The turning laser scanner on a robot vacuum needs a cover that keeps out dust and stray light but not its own beam. Heights are from the top of its 58 mm round board, which is 1.2 thick: a 6 mm laser and a 6 mm lens sit 10.3 up, 11 either side of the middle, their fronts 28 from the axis, on a block that reaches 15.3; two 2.2 mm screws, 6.5 long, 20 either side and 8 behind the axis, go through the board into the bosses that carry it on the turntable, whose top is 4.7 down and 29.2 in radius. Around it all stands a cap that doesn't turn, 35.5 mm inside radius at the foot and 35.2 at the top, its roof 22 up, which can shift sideways by 0.8 mm; a drive cord runs 7.8 below. It turns at 330 rpm, and 50,000 are made each year.

Because the cover turns with the scanner, it needs only two small holes instead of a window all round. Each is 7 mm across, 0.5 larger than the laser or lens on every side, and both are formed by one slide in the mould.

It is an ABS cup with 1.6 mm walls, 34 mm in radius at the foot and slightly less at the top. With the cap pushed fully over, about 0.7 mm of air remains. The top is 20.8 mm above the board, under the cap's roof, and the foot hangs 6.2 below it, over the turntable's edge but clear of the cord.

Two wells run from the top down to the board. The scanner's own screws go in through them and clamp hood, board and turntable together, so the hood needs no fastenings of its own. A screwdriver reaches them from above. The wells' floors are 1.2 mm thick, which leaves about 4 mm of thread in the turntable.

The model, in CadQuery:

```python
"""Lidar hood. It turns with the ranging module, so its two holes always lie in front of laser and lens.
z = 0 is the floor under the robot, so the top of the scanner's board is at z = 73.2; the scanner turns about the z axis and looks along +x."""

import math

import cadquery as cq


def both(*places):
    """Each place on the left and on the right."""
    return [(x, side * y) for x, y in places for side in SIDES]


SIDES = (-1, 1)  # left, right
DEEP_DRAFT = 0.6
THIN_COVE = 0.8
SMALL_CLEAR = 2.5
SCAN_Z = 83.5
TABLE_TOP = 68.5
HOOD_R = 34
HOOD_TOP = 94
HEAD_SCREWS = both((-8, 20))
MODULE_Z = 72
LENSES = 11


def cones(places, d, z0, z1):
    """Round plugs from z0 to z1, drafted so that they narrow toward z1."""
    height = abs(z1 - z0)
    end_r = d / 2 - height * math.tan(math.radians(DEEP_DRAFT))
    cone = cq.Solid.makeCone(d / 2, end_r, height, cq.Vector(0, 0, z0), cq.Vector(0, 0, z1 - z0))
    return cq.Workplane("XY").pushPoints(places).eachpoint(lambda loc: cone.moved(loc))


hood = (
    cones([(0, 0)], 2 * HOOD_R, TABLE_TOP - 1.5, HOOD_TOP)
    .faces(">Z")
    .edges()
    .fillet(2)
    .cut(cones([(0, 0)], 2 * HOOD_R - 3.2, TABLE_TOP - 1.5, HOOD_TOP - 1.6))
    .union(cones(HEAD_SCREWS, 7.8, HOOD_TOP - 1, MODULE_Z + 1.2))  # screw wells
)

# coves around the ceiling and the screw wells
hood = hood.edges(
    cq.selectors.BoxSelector(
        (-HOOD_R, -HOOD_R, HOOD_TOP - 1.7), (HOOD_R, HOOD_R, HOOD_TOP - 1.5), boundingbox=True
    )
).fillet(THIN_COVE)

hood = hood.cut(cones(HEAD_SCREWS, 5.2, HOOD_TOP, MODULE_Z + 2.4))
hood = hood.cut(
    cq.Workplane("XY", origin=(0, 0, MODULE_Z)).pushPoints(HEAD_SCREWS).circle(SMALL_CLEAR / 2).extrude(3)
)
hood = hood.cut(
    cq.Workplane("YZ", origin=(25, 0, 0))
    .pushPoints([(side * LENSES, SCAN_Z) for side in SIDES])
    .circle(7 / 2)
    .extrude(15)
)  # for laser and lens

result = hood
```
